A servo motor sticks out of the elbow of a welding robot and needs a cover against spatter, dust and knocks. The cover sits on a flat machined ring, 106 mm inside and about 126 mm outside, with four M3 threads on a 114 mm circle at 45° to the motor's sides. Measured from that ring, the motor is an 80 mm square with 16 mm corner bevels up to 54 mm, then a 62 mm round encoder up to 81 mm; its plugs and leads reach 50 mm from the axis at a height of 67 mm. The cover carries no load, must come off for work on the motor, and is made 300 times a year.

Spatter decides the material: flame-retardant PC-ABS, injection moulded as one cup.

The cup is 122 mm across at the foot and 106 mm at the top. That slope of about 5° releases it from the mould and still leaves 52 mm of inside radius where the leads bend. It is 88 mm high with a 2.5 mm roof, which leaves 4.5 mm over the encoder.

Four screws on 114 mm lie almost in the wall. I sink open wells into the outside above each one, so a driver reaches a 4 mm thick foot and the screws stay short. The wells follow the wall at 2.5 mm inside, so there are no thick lumps to sink. They bulge inward to about 50 mm radius, and the motor's bevelled corners at 45 mm pass them.

The part in CadQuery (millimetres):

```python
"""Elbow cap."""

import cadquery as cq

CLEAR = {3: 3.4, 4: 4.5, 5: 5.5, 6: 6.6, 8: 9, 10: 11, 12: 13.5}
CAP_D, CAP_TOP_D, CAP_H, CAP_PCD, CAP_WALL, CAP_FOOT = 122, 106, 88, 114, 2.5, 4


def dome(bottom, top, height, radius):
    """A cone standing on XY, its top edge rounded."""
    return cq.Workplane(obj=cq.Solid.makeCone(bottom, top, height)).edges(">Z").fillet(radius)


def posts(bottom, top, z=0):
    """Four cones around the screws, standing at height z."""
    cone = cq.Solid.makeCone(bottom, top, CAP_H)
    return (
        cq.Workplane("XY", origin=(0, 0, z))
        .polarArray(CAP_PCD / 2 + 3, 45, 360, 4)
        .eachpoint(lambda loc: cone.moved(loc))
    )


r, top = CAP_D / 2, CAP_TOP_D / 2
room = dome(r - CAP_WALL, top - CAP_WALL, CAP_H - CAP_WALL, 8).cut(
    posts(6.2 + CAP_WALL, 7.8 + CAP_WALL)
)
screws = (
    cq.Workplane("XY")
    .polarArray(CAP_PCD / 2, 45, 360, 4)
    .circle(CLEAR[3] / 2)
    .extrude(CAP_FOOT)
)

result = (
    dome(r, top, CAP_H, 10)
    .cut(room)
    .cut(posts(6.3, 7.9, CAP_FOOT))
    .cut(screws)
)
```
